A kettle's lid has no latch, so this ring must both seal it and hold it on. It sits in a groove round the lid: 79.4 mm across at the bottom, 3.6 mm high, with edges 85.4 mm across. Heights count from the groove's lower face, with the lid closed. The kettle's throat is 91.8 mm across from 4.6 to 5.6 mm up. Below it a sheet lip narrows the mouth to 90.4 mm, with its underside at 3.4 mm. Tilted to 90°, the water pushes with 3 N; the lid should hold at least 5 N and let go below 15 N. Boiling water, steam and daily removal are normal, and the ring must not roll out. 100,000 a year.

Silicone stands boiling water and is safe with it. A plain O-ring would roll as the lid is pulled, so I make a square band, 3 mm deep and 3.6 mm high, that fills the groove. Its bore is 79 mm, so it sits slightly stretched.

Two fins share the work. The upper one, 92.2 mm across, is 0.2 mm larger in radius than the throat. It is 0.7 mm thick at the root and slopes upward, so it bends easily as the lid goes in. The lower one, 91 mm across, passes the lip and springs out beneath it, 0.3 mm larger in radius. At 1.1 mm it is the stiffer, because it holds the lid. I estimate 7 N wet and 10 to 13 N dry, to be tested. It catches only after the lid has risen about 2.4 mm, when the upper fin has left the throat and may drip.

The ring is compression moulded and parted at the top of the upper fin, so no flash lies on the sealing edge.

The model, in FreeCAD:

```python
"""Lid seal. A square band with two fins. The upper seals in the throat; the lower springs out under its lip and holds the lid with 7 N wet, 10 to 13 N dry."""

import FreeCAD as App
import Part
from FreeCAD import Vector

THROAT_R = 46.2
MOUTH_R = 45.2
CUP_R = 42.5
GROOVE_R = 39.5
SEAL_H = 3.6
CATCH_R, CATCH_T, CATCH_RISE = MOUTH_R + 0.3, 1.1, 0.2  # the seal's two fins, drawn free; their rise is a lead-in
LIP_R, LIP_T, LIP_RISE, FIN_LAND = THROAT_R - 0.1, 0.7, 1.2, 0.4


def turned(outline):
    """A solid of revolution from (radius, height) corners."""
    points = [Vector(r, 0, z) for r, z in outline]
    face = Part.Face(Part.makePolygon(points + points[:1]))
    return face.revolve(Vector(0, 0, 0), Vector(0, 0, 1), 360)


catch, lip, land = CATCH_T / 2 + CATCH_RISE, SEAL_H - LIP_T / 2 + LIP_RISE, FIN_LAND / 2
seal = turned([(GROOVE_R, 0.4), (GROOVE_R + 0.4, 0), (CUP_R, 0), (CATCH_R, catch - land), (CATCH_R, catch + land), (CUP_R, CATCH_T), (CUP_R, SEAL_H - LIP_T),
               (LIP_R, lip - land), (LIP_R, lip + land), (CUP_R, SEAL_H), (GROOVE_R + 0.4, SEAL_H), (GROOVE_R, SEAL_H - 0.4)])

result = seal
Part.show(result)
```
